- Front frame of an underwater camera vehicle, outdoors in sun and salt water. It holds thrusters, lamps and handles.
- Datum: centre of the hull's nose. Positions are (across, up, behind) in mm, and repeat in all four quarters.
- Nose: 70 across and 9.7 long. There the hull steps out to 76 across, and it swells to 116 at 48.7 behind.
- Thrusters: ducts 61.1 across and 46 long, outer mouth at (78, 56, 26.2), turned 31° inward and 41.5° outward in height. Screw lugs at (102.5, 74.3, 62.2), (87, 75.6, 62.2), (53, 25, 29.7), for 2.2 tapping screws.
- Handle rods: 10 across, ending at (126, 47, 35.2), with an upright 3 mm slot and an M2.5 cross thread at 38.7 behind.
- Rails: 6 across, ending at (30.5, 55.7, 46.7), tapped M2.5.
- Lamps: two, 25.2 across, at (70.8, 0), front at 10.3; screw ears 18 to each side, at 17.7.
- Worst load on a rod end: 60 N and 1.5 N m.
- 3,000 a year.

The bracket joins some two dozen seats at odd depths, so one moulded skin that runs through all of them beats a built-up frame, and 3,000 a year pays for the mould. ASA withstands sun and salt water without paint.

The skin is 2.2 mm thick. A grid of 1.2 mm ribs, 2.8 mm deep, stiffens it from behind; thin ribs leave few sink marks on the visible face. Farther than 37 mm above or below the centre, though, the upright ribs are drafted and reach about 1.8 mm at the skin, where sinks would show; they must be thinned to 1.3 mm there before the mould is cut. Its rim turns back as a lip, which stiffens the edge.

Four 62.8 mm openings follow the ducts' axes and clear them by 0.85 mm, so thrust goes through the lugs' bosses alone.

The rod ends need most care. The cross screw alone would have to take 1,500 N mm at 6.3 mm from the rod's centre, the middle of the socket's wall: about 240 N sideways in plastic. Each socket therefore has a web that fills the rod's slot and takes the twist.

A crescent above and below the nose reaches back to the rails' ends, and wells round the lamps seat their ears.

The part in build123d (millimetres):

```python
"""Front bracket: x is across, y up and z forward, from a point on the hull's axis. The centre of the nose is at z = 182.7.

REAR marks the sizes of a similar bracket at the vehicle's stern, which is built by the same functions.
"""

from functools import cache
from math import comb, cos, radians, sin, tan
from build123d import *

DRAFT = tan(radians(0.6))
CUP_SHOULDER = 173
NOSE = 182.7
RAIL_Y = 30.5
RAIL_Z = 55.7
RAIL_R = 3
RAIL_FRONT = 136
RAIL_REAR = -127.5
ROD_D, ROD_MIDDLE, ROD_Y, ROD_Z, ROD_CRANK = 10, 13.5, 101, 47, 25
ROD_HALF = 134
ROD_SCREW = 130.5
ROD_CHAMFER = 1
ROD_SLOT = 3
ROD_END_PLAY = 0.4
FRONT_ROWS = (
    (109, 0, 180, 180, 180, 180, 170, 165), (119, 14, 180, 179, 179, 179, 168, 164), (132, 30, 180, 178, 179, 179, 162, 159),
    (134, 51, 180, 177, 178, 177, 154, 148), (126, 74, 180, 176, 176, 169, 147, 134), (101, 83, 180, 177, 171, 157, 143, 122),
    (73, 82, 180, 179, 167, 143, 133, 123), (52, 70, 180, 180, 167, 141, 133, 129), (43, 58, 180, 180, 169, 149, 142, 136),
    (37, 51, 180, 179, 170, 159, 152, 138), (28, 50, 180, 179, 170, 163, 157, 138), (19, 57, 180, 178, 170, 163, 159, 138),
    (10, 59, 180, 178, 170, 163, 159, 138), (0, 60, 180, 178, 170, 163, 159, 138))
REAR_ROWS = (
    (119, 0, 153, 153, 153, 153, 145, 136), (126, 15, 153, 152, 152, 152, 145, 136), (133, 32, 152, 152, 152, 151, 143, 132),
    (134, 53, 151, 151, 151, 148, 139, 117), (121, 76, 149, 148, 147, 143, 132, 101), (96, 84, 144, 142, 142, 137, 124, 93),
    (70, 79, 140, 138, 137, 132, 118, 100), (53, 67, 138, 134, 133, 129, 120, 112), (42, 62, 139, 133, 130, 127, 124, 121),
    (33, 61, 143, 137, 133, 130, 128, 126), (25, 61, 149, 143, 138, 135, 132, 130), (17, 62, 151, 146, 142, 138, 134, 131),
    (8, 63, 151, 147, 143, 139, 135, 131), (0, 64, 151, 147, 143, 139, 135, 131))
FRONT, REAR = 1, -1
ROWS = {FRONT: FRONT_ROWS, REAR: REAR_ROWS}
SKIN_START = {FRONT: (36.9, 182.2), REAR: (60.7, 154)}  # radius and height at the collar
COLLAR = {FRONT: (35.3, 37.5, CUP_SHOULDER + 0.4, NOSE), REAR: (58.3, 61, 150.5, 154.5)}  # bore, outside, foot, top
LIP = {FRONT: 6, REAR: 5}
WALL, RIM_ROUND, RIM_FLARE, DOME_STEP = 2.2, 2.6, 0.06, 5.5
RIB_T, RIB_HEIGHT = 1.2, 2.8
RIBS_ACROSS = {FRONT: (14, 25, 37), REAR: (5, 15, 26, 37)}
RIBS_UPRIGHT = {FRONT: [(8, 140), (22, 140), (41, 140), (100, 118), (116, 118)], REAR: [(x, 90) for x in range(62, 113, 10)]}  # x, and z where the taper starts
RIBS_STEEP = {FRONT: 37, REAR: 45}  # from this y on, the upright ribs are tapered
OPENING_R = 31.4
BROW_TOP, BROW_R, BROW_FACE, BROW_BACK = 72, 74, 140.5, 134.5
RAIL_SEAT = {FRONT: RAIL_FRONT + 2.5, REAR: -RAIL_REAR + 2.5}
ROD_SOCKET_DEPTH, ROD_SOCKET_WALL, ROD_PAD, ROD_SCREW_HOLE = 7.5, 2.3, 133.5, 2.8
GUSSET = ((0.5, 1.4, 12), (25, 2, 56))  # beside each socket: height over its mouth, thickness, span
VENT = [(89.5, 0), (103.3, -3.6), (110.3, -14.6), (108, 0), (110.3, 14.6), (103.3, 3.6)]
MOUTH = {FRONT: (156.5, 78, 56), REAR: (147.5, 79.5, 56)}
TOE_IN, RISE = 31, 41.5
DUCT_LENGTH = 46
LUGS = {FRONT: (((102.5, 74.3, 120.5), (103, 53)), ((87, 75.6, 120.5), (92.5, 57)), ((53, 25, 153), (62, 32))),
        REAR: (((102, 72.5, 102), (104, 47)), ((82, 72.5, 102), (94, 48)), ((62, 15, 132), (71, 20)))}
PILOT_D = 1.75
PILOT_DEPTH = 7.1
LAMP_X = 150
LAMP_Y = 70.8
LAMP_R = 12.6
LAMP_LENGTH = 22.4
EAR_REACH = 18
EAR_SPAN = (12, 15)
UP = (Align.CENTER, Align.CENTER, Align.MIN)
DOWN = (Align.CENTER, Align.CENTER, Align.MAX)


def polar(r, angle, z=0):
    return Vector(r * cos(radians(angle)), r * sin(radians(angle)), z)


def half_section(points):
    """The sketch that a round piece is revolved from."""
    with BuildSketch(Plane.XZ) as section:
        with BuildLine():
            for a, b in zip(points, [*points[1:], points[0]]):
                if len(b) == 3:
                    RadiusArc(a[:2], b[:2], -b[2])
                elif a[:2] != b:
                    Line(a[:2], b)
        make_face()
    return section.sketch


def drafted_pin(x, y, start, end, r, taper=DRAFT):
    """A boss or core pin along z that has radius r at its start and grows toward its end."""
    return Solid.make_cone(r, r + abs(end - start) * taper, abs(end - start), Plane((x, y, start), x_dir=(0.6, -0.8, 0), z_dir=(0, 0, end - start)))


def duct_seat(end):
    """The plane of the duct's mouth in the bracket's first quarter; its x points upward."""
    along, across, high = MOUTH[end]
    axis = Vector(-sin(radians(TOE_IN)) * cos(radians(RISE)), sin(radians(RISE)), cos(radians(TOE_IN)) * cos(radians(RISE)))
    return Plane((across, high, along), x_dir=Vector(0, 1, 0) - axis * axis.Y, z_dir=axis)


@cache
def skin_poles(end):
    """Seven poles for each row, with the mirrored rows that carry the skin over both planes of symmetry."""
    rows, (radius, top) = ROWS[end], SKIN_START[end]
    pitch = 90 / (len(rows) - 1)
    rim = [Vector(rows[1][0], -rows[1][1]), *(Vector(row[:2]) for row in rows), Vector(-rows[-2][0], rows[-2][1])]
    net = []
    for k, row in enumerate(rows):
        start, out = polar(radius * 3 / (2 + cos(radians(pitch))), k * pitch), polar(1, k * pitch)
        reach = (rim[k + 1] - start).length
        step, spare = (DOME_STEP, reach - 19) if end == FRONT else (reach / 7, reach)
        last = rim[k + 1] - (rim[k + 2] - rim[k]).cross(Vector(0, 0, 1)).normalized() * max(spare / 9, 1.4)
        plan = [*(start + out * (step * n) for n in range(4)), (start + out * (3 * step) + last) / 2, last, rim[k + 1]]
        net.append([Vector(p.X, p.Y, z) for p, z in zip(plan, (top, *row[2:]))])
    return [*([Vector(p.X, -p.Y, p.Z) for p in net[k]] for k in (2, 1)), *net, *([Vector(-p.X, p.Y, p.Z) for p in net[k]] for k in (-2, -3))]


def skin(end, spoke, t):
    """Point, slope along the spoke and slope across it; spoke counts rows, and t runs from collar (0) to rim (1)."""
    k, s = int(spoke), spoke % 1
    blend = ((1 - s) ** 3 / 6, (3 * s ** 3 - 6 * s * s + 4) / 6, (-3 * s ** 3 + 3 * s * s + 3 * s + 1) / 6, s ** 3 / 6)
    blend_rate = (-(1 - s) ** 2 / 2, 1.5 * s * s - 2 * s, -1.5 * s * s + s + 0.5, s * s / 2)
    lower = [0, *(comb(5, n) * t ** n * (1 - t) ** (5 - n) for n in range(6)), 0]
    share = [t * a + (1 - t) * b for a, b in zip(lower, lower[1:])]
    share_rate = [6 * (a - b) for a, b in zip(lower, lower[1:])]
    poles = [tuple(p) for row in skin_poles(end)[k + 1:k + 5] for p in row]
    weights = ([a * b for a in across for b in along] for across, along in ((blend, share), (blend, share_rate), (blend_rate, share)))
    return [Vector([sum(w * p[i] for w, p in zip(ws, poles)) for i in range(3)]) for ws in weights]


@cache
def spoke_line(end, spoke, depth, short=0):
    """Points along a spoke, depth under the skin, up to the rim's corner; the lip's edge; and the lip's outward normal."""
    corner, along, across = skin(end, spoke, 1)
    normal = along.cross(across).normalized()
    down = across.cross(Vector(0, 0, 1)).normalized() * RIM_FLARE - Vector(0, 0, 1)
    outward = down.cross(across).normalized()
    mitre = (normal + outward) * (depth / (1 + normal.dot(outward)))
    cut_back = short + depth * tan(radians(normal.get_angle(outward)) / 2)
    last = 1
    while (skin(end, spoke, last)[0] - corner).cross(across.normalized()).length < cut_back - 0.01:
        here, rate, _ = skin(end, spoke, last)
        last -= 0.7 * (cut_back - (here - corner).cross(across.normalized()).length) / rate.length
    points = [p - a.cross(b).normalized() * depth for p, a, b in (skin(end, spoke, last * n / 10) for n in range(11))]
    slip = (corner - mitre - points[-1]) * (0 if short else 1)
    return [p + slip * (n / 10) ** 6 for n, p in enumerate(points)], corner + down * LIP[end] - outward * depth, outward


def spline(points):
    return Edge.make_spline(points, parameters=[float(n) for n in range(len(points))])


def closed(curves, corners):
    """A section of curves, closed by straight lines through the corners."""
    stops = [curves[-1] @ 1, *corners, curves[0] @ 0]
    return Wire([*curves, *(Edge.make_line(a, b) for a, b in zip(stops, stops[1:]))])


def spokes(end):
    return [n / 2 for n in range(2 * len(ROWS[end]) - 1)]


def shell_quarter(end):
    """The wall from the collar to the lip, round at the rim."""
    sections = []
    for spoke in spokes(end):
        outer, edge, _ = spoke_line(end, spoke, 0, RIM_ROUND)
        inner, inner_edge, _ = spoke_line(end, spoke, WALL)
        corner = skin(end, spoke, 1)[0]
        lip = corner + (edge - corner).normalized() * RIM_ROUND
        rim = [Edge.make_line(a, b) for a, b in ((lip, edge), (edge, inner_edge), (inner_edge, inner[-1]))]
        sections.append(closed([spline(outer), Edge.make_bezier(outer[-1], corner, lip), *rim, spline(inner[::-1])], []))
    return Solid.make_loft(sections)


@cache
def under_skin(end):
    """All that lies under the middle of the wall: bosses and sockets are trimmed to it."""
    sections = []
    for spoke in spokes(end):
        middle, edge, _ = spoke_line(end, spoke, WALL / 2)
        foot = middle[-1] + (edge - middle[-1]) * 2.5
        hub = Vector(middle[0].X, middle[0].Y) * 0.8
        sections.append(closed([spline(middle)], [foot, Vector(foot.X, foot.Y, 60), hub + (0, 0, 60), hub + (0, 0, middle[0].Z)]))
    return Solid.make_loft(sections)


def rib_layer(end):
    """From the middle of the wall down to the ribs' crests."""
    sections = []
    for spoke in spokes(end):
        middle, edge, _ = spoke_line(end, spoke, WALL / 2)
        crest = [p - (0, 0, RIB_HEIGHT) for p in spoke_line(end, spoke, WALL)[0]]
        foot = middle[-1] + (edge - middle[-1]) * 0.85
        sections.append(closed([spline(middle), Edge.make_line(middle[-1], foot), Edge.make_line(foot, crest[-1]), spline(crest[::-1])], []))
    return Solid.make_loft(sections)


def opening(end, depth=DUCT_LENGTH + 1):
    """The way of a duct through its bracket."""
    return Solid.make_cylinder(OPENING_R, depth + 23, duct_seat(end).offset(-depth))


def rod_screw_hole(end, length):
    return Solid.make_cylinder(ROD_SCREW_HOLE / 2, length, Plane((ROD_Y + ROD_CRANK - 2, ROD_Z, ROD_SCREW + end * ROD_MIDDLE), z_dir=(1, 0, 0)))


def rib_plan(end):
    """A grid that keeps clear of the collar and the lamp."""
    with BuildSketch(Plane.XY.offset(80)) as plan:
        with Locations([(70, y) for y in RIBS_ACROSS[end]]):
            Rectangle(150, RIB_T)
        with Locations([(x, 0) for x, _ in RIBS_UPRIGHT[end]]):
            Rectangle(RIB_T, 2 * RIBS_ACROSS[end][-1])
        Circle(COLLAR[end][1] - 0.7, mode=Mode.SUBTRACT)
        if end == FRONT:
            with Locations((LAMP_Y, 0)):
                Circle(LAMP_R + 1.4, mode=Mode.SUBTRACT)
    return plan.sketch


def bracket_quarter(end):
    """What both brackets have: wall, ribs, duct opening, lug bosses and the socket of a handle rod."""
    rod_x, rod_end = ROD_Y + ROD_CRANK, ROD_HALF + end * ROD_MIDDLE + ROD_END_PLAY
    mouth = rod_end - ROD_END_PLAY - ROD_SOCKET_DEPTH
    with BuildPart() as ribs:
        extrude(rib_plan(end), amount=110)
        with BuildSketch(Plane.XZ.offset(-RIBS_STEEP[end])):
            with Locations(RIBS_UPRIGHT[end]):
                Trapezoid(2.1, 50, 90.65, align=(Align.CENTER, Align.MIN))
        extrude(amount=-50)
        if end == FRONT:
            with Locations((0, 49)):
                Box(50, 50, NOSE + 10, align=Align.MIN, mode=Mode.SUBTRACT)
        add(rib_layer(end), mode=Mode.INTERSECT)
        add(Pos(0, 0, 0.5) * opening(end, 70), mode=Mode.SUBTRACT)
    with BuildPart() as bosses:
        add(drafted_pin(rod_x, ROD_Z, mouth, NOSE, ROD_D / 2 + ROD_SOCKET_WALL))
        for rise, *size in GUSSET:
            with BuildSketch(Plane((rod_x + 1, ROD_Z, mouth + rise))):
                Rectangle(*size)
        loft(ruled=True)
        add(drafted_pin(rod_x, ROD_Z, rod_end + 30, mouth, ROD_D / 2 - 1.4), mode=Mode.SUBTRACT)
        if end == REAR:  # the socket is open toward the duct
            with BuildSketch(Plane((rod_x, ROD_Z, mouth - 1), x_dir=polar(1, 210), z_dir=(0, 0, 1))):
                Polygon((0, -3.4), (4.1, -3.4), (4.1, -8), (9, -8), (9, 8), (4.1, 8), (4.1, 3.4), (0, 3.4), align=None)
            extrude(amount=30, taper=0.6, mode=Mode.SUBTRACT)
        add([drafted_pin(x, y, z, NOSE, 2.4) for (x, y, z), _ in LUGS[end]])
        add(under_skin(end), mode=Mode.INTERSECT)
    with BuildPart() as web:
        with BuildSketch(Plane.XZ.offset(-ROD_Z)) as section:
            with Locations((rod_x, mouth + ROD_END_PLAY)):
                Trapezoid(ROD_SLOT + 0.25, 24, 90.5, align=(Align.CENTER, Align.MIN))
            chamfer(section.vertices().group_by(Axis.Y)[0], 0.4)
        extrude(amount=ROD_D / 2 + 0.8, both=True)
        add(under_skin(end), mode=Mode.INTERSECT)
    with BuildPart() as quarter:
        add(shell_quarter(end))
        add(ribs.part)
        add(bosses.part)
        revolve(collar_section(end), Axis.Z, 90)
        with BuildSketch(Plane.YZ.offset(ROD_PAD)) as pad:
            with Locations((ROD_Z, mouth)):
                Trapezoid(7.4, 7.4, 88, align=(Align.CENTER, Align.MIN))
            fillet(pad.vertices().group_by(Axis.Y)[-1], 3)
        extrude(amount=-3.2)
        add(opening(end), mode=Mode.SUBTRACT)
        add([drafted_pin(x, y, z + PILOT_DEPTH, z, PILOT_D / 2 - 0.03) for (x, y, z), _ in LUGS[end]], mode=Mode.SUBTRACT)
        add(drafted_pin(rod_x, ROD_Z, rod_end - ROD_CHAMFER, mouth - 6, ROD_D / 2 + 0.08), mode=Mode.SUBTRACT)
        with Locations((rod_x, ROD_Z, rod_end)):
            Cone(ROD_D / 2 + 0.08, ROD_D / 2 - 0.9, ROD_CHAMFER, align=DOWN, mode=Mode.SUBTRACT)
        add(web.part)
        add(rod_screw_hole(end, 15), mode=Mode.SUBTRACT)
    return quarter.part


def collar_section(end):
    bore, outside, foot, top = COLLAR[end]
    return half_section([(bore + 0.12, foot), (outside - 0.1, foot), (outside, top - 1.2), (outside - 0.5, top, 1.8), (bore, top)])


def brow(inset, top):
    """The crescent above the nose that takes the rails."""
    with BuildPart() as crescent:
        with Locations((0, BROW_TOP - BROW_R, top)):
            depth = 20 if inset else BROW_FACE - BROW_BACK
            Cone(BROW_R - inset + depth * RIM_FLARE, BROW_R - inset, depth, align=DOWN)
        if not inset:
            fillet(crescent.edges().group_by(Axis.Z)[-1], 1.2)
        with Locations((0, 46, 100)):
            Box(44 if inset else 46, 40, 60, align=Align.MIN, mode=Mode.INTERSECT)
    return crescent.part


@cache
def front_quarter():
    with BuildPart() as crescent:
        add(brow(0, BROW_FACE))
        add(under_skin(FRONT), mode=Mode.SUBTRACT)
    lamp_face, ear_face = LAMP_X + LAMP_LENGTH, LAMP_X + EAR_SPAN[1]
    with BuildPart() as lamp_well:
        with Locations((LAMP_Y, 0, lamp_face - 2)):
            Cone(LAMP_R + 1.8, LAMP_R + 12.6, 12, align=UP, rotation=(0, 0, -90))
        add([drafted_pin(LAMP_Y + side * EAR_REACH, 0, ear_face, NOSE, 2.4) for side in (1, -1)])
        add(under_skin(FRONT), mode=Mode.INTERSECT)
    with BuildPart() as quarter:
        add(bracket_quarter(FRONT))
        add(crescent.part)
        add(brow(WALL, BROW_FACE - WALL), mode=Mode.SUBTRACT)
        add(drafted_pin(RAIL_Y, RAIL_Z, RAIL_FRONT - 2.7, BROW_FACE - 1, 4.7))
        with Locations((RAIL_Y, RAIL_Z, RAIL_FRONT)):
            Cone(RAIL_R + 0.25, RAIL_R + 0.1, 3, align=DOWN, mode=Mode.SUBTRACT)
            Cylinder(1.45, 10, mode=Mode.SUBTRACT)
        add(drafted_pin(RAIL_Y, RAIL_Z, RAIL_SEAT[FRONT], BROW_FACE + 1, 3), mode=Mode.SUBTRACT)
        add(lamp_well.part)
        with Locations((LAMP_Y, 0, lamp_face)):
            Cone(LAMP_R + 0.25, LAMP_R + 11, 12, align=UP, rotation=(0, 0, -90), mode=Mode.SUBTRACT)
            Cylinder(LAMP_R + 0.25, 10, align=DOWN, rotation=(0, 0, -90), mode=Mode.SUBTRACT)
        add([drafted_pin(LAMP_Y + side * EAR_REACH, 0, ear_face + PILOT_DEPTH, ear_face, PILOT_D / 2 - 0.03) for side in (1, -1)], mode=Mode.SUBTRACT)
        with BuildSketch(Plane.XY.offset(155)) as vent:
            Polygon(*VENT, align=None)
            fillet([v for v in vent.vertices() if (round(v.X, 1), round(v.Y, 1)) in VENT[0::2]], 1.5)
            fillet([v for v in vent.vertices() if (round(v.X, 1), round(v.Y, 1)) in VENT[1::2]], 9)
        extrude(amount=25, mode=Mode.SUBTRACT)
    return quarter.part


quarter = front_quarter()

with BuildPart() as bracket:
    add(quarter)
    mirror(about=Plane.YZ)
    mirror(about=Plane.XZ)

result = bracket.part
```
